The rear left lift arm of a drone plugs into a socket on the wing. This piece is the arm's end.

Positions are along the axis from the stub's end, outward positive; angles from outboard, downward positive.
- Socket: bore 20.04, free from -28.5 to 10, with its end face at 10. Only the nose that holds the contacts' sockets, 15.8 across, stands in its middle, from -28.5 to -20.5, and must enter the piece. Three 3 mm pins at -16 stand 1.8 into the bore, at 0°, 180° and 110°.
- Collar: presses outward to inward at 14, inside a 30 mm thread.
- Arm: carbon tube 26 x 24, starting at 14, with a 2 mm pin at 34 and 95°.
- Electrical plug: 16 across, from -20.4 to -8.4, with a 2 mm pin at -11 and -90°; its contacts reach -26.4 and meet their sockets 5.9 before home. A 5.2 mm cable leaves outward.
- The arm must be aligned before the contacts meet, and sealed against damp.
- Rotor: 60 N upward, 252 mm from the datum.
- 200 a year.

Everything lies on one axis, so it is turned, in 6061, with the slots milled after.

The nose is 19.98 across, a close sliding fit. It reaches -28, past the contact tips, so they can't be knocked. Three slots, 3.1 wide and 14 deep with flared mouths, take the pins. They engage 13.5 before home, long before the contacts, and the pin at 110° keeps other arms out.

A flange 28.4 across, from 10 to 14, is clamped between socket and collar, so the pins never bottom. The tail, 23.8 by 40 long, is bonded into the arm, and the pin hole at 95° sets the arm's angle.

A groove 17.64 across squeezes a 1.5 mm O-ring by a fifth. It is also the weakest section, with a 14 mm bore for the cable: 60 N x 248 mm gives 46 MPa, against a yield near 275.

The part in CadQuery (millimetres):

```python
"""Rear left spigot."""

import cadquery as cq

SIDES = (-1, 1)  # left, right
FRONT_X, REAR_X = 108, 938  # the rotor axes
CANT = 5  # the rotors lean outward, for yaw
ARM_D = 26
ARM_BORE = 24
SOCKET_MOUTH = 10
SPIGOT_D, SPIGOT_NOSE, SPIGOT_FLANGE, SPIGOT_TAIL = 20, 28, 4, 40
KEY_SLOT = (3.1, 14)
KEY_FLARE = 0.8
SEAL_AT = 4
SEAL_GROOVE = (17.64, 2)
ARM_PLUG = (16, 12)
ARM_PLUG_FACE = -20.4
PLUG_PIN = -11
ARM_PIN = 20
SMALL_PIN = (2, 4)
GLUE_LINE = 0.1
SPIGOT_FLANGE_D = 28.4
SPIGOT_BORES = (14, 20)
ARM_START = SOCKET_MOUTH + SPIGOT_FLANGE


class Rotor:
    def __init__(self, name, x, side, hand, angle, code):  # hand 1 turns anticlockwise from above; code: angle of the third key pin
        self.name, self.x, self.side, self.hand, self.angle, self.code = name, x, side, hand, angle, code


ROTORS = [Rotor("front left", FRONT_X, -1, -1, -42, 135), Rotor("front right", FRONT_X, 1, 1, 45, 45),
          Rotor("rear left", REAR_X, -1, 1, -41, 110), Rotor("rear right", REAR_X, 1, -1, 46, 70)]


def turned(profile):
    """A body of revolution about z, from its (radius, z) corners."""
    return cq.Workplane("XZ").polyline(profile).close().revolve(360, (0, 0, 0), (0, 1, 0))


def arm_twist(rotor):
    """The angle, on the coupling, of the pins that set the rotor's lean."""
    return 90 - CANT * rotor.side * SIDES[rotor.x == REAR_X]


def key_angles(rotor):
    """Two pins take the arm's torque; the third lets only its own arm in, and only one way up."""
    return 0, 180, rotor.code


SPIGOT_FIT = SPIGOT_D - 0.02
SMALL_PIN_BORE = SMALL_PIN[0] + 0.1
SPIGOT_TAIL_D = ARM_BORE - 2 * GLUE_LINE
PLUG_BORE, PLUG_SEAT = ARM_PLUG[0] + 0.1, ARM_PLUG_FACE + ARM_PLUG[1]


def spigot_pins(rotor):
    return (PLUG_PIN, -90), (ARM_START + ARM_PIN, arm_twist(rotor))


rotor = ROTORS[2]

slot, depth = KEY_SLOT[0] / 2, KEY_SLOT[1]
r, tail, flange, plug, end = SPIGOT_FIT / 2, SPIGOT_TAIL_D / 2, SPIGOT_FLANGE_D / 2, PLUG_BORE / 2, ARM_START + SPIGOT_TAIL
root, half, (neck, bore) = SEAL_GROOVE[0] / 2, SEAL_GROOVE[1] / 2, (size / 2 for size in SPIGOT_BORES)
spigot = turned([(plug, -SPIGOT_NOSE), (r - 0.6, -SPIGOT_NOSE), (r, 1 - SPIGOT_NOSE),
                 (r, SEAL_AT - half), (root, SEAL_AT - half), (root, SEAL_AT + half), (r, SEAL_AT + half),  # groove for O-ring 17 x 1.5
                 (r, SOCKET_MOUTH), (flange, SOCKET_MOUTH), (flange, ARM_START), (tail, ARM_START), (tail, end - 0.5), (tail - 0.5, end),
                 (bore, end), (bore, ARM_START + 1), (neck, ARM_START + 1), (neck, PLUG_SEAT), (plug, PLUG_SEAT)])

flank = [(slot + KEY_FLARE, -SPIGOT_NOSE), (slot, KEY_FLARE - SPIGOT_NOSE), (slot, depth - SPIGOT_NOSE)]
key = cq.Workplane("YZ").polyline(flank + [(-y, z) for y, z in flank[::-1]]).close().extrude(SPIGOT_D)
for a in key_angles(rotor):
    spigot = spigot.cut(key.rotate((0, 0, 0), (0, 0, 1), a))

for z, a in spigot_pins(rotor):
    pin = cq.Workplane("YZ", origin=(0, 0, z)).circle(SMALL_PIN_BORE / 2).extrude(ARM_D)
    spigot = spigot.cut(pin.rotate((0, 0, 0), (0, 0, 1), a))

result = spigot
```
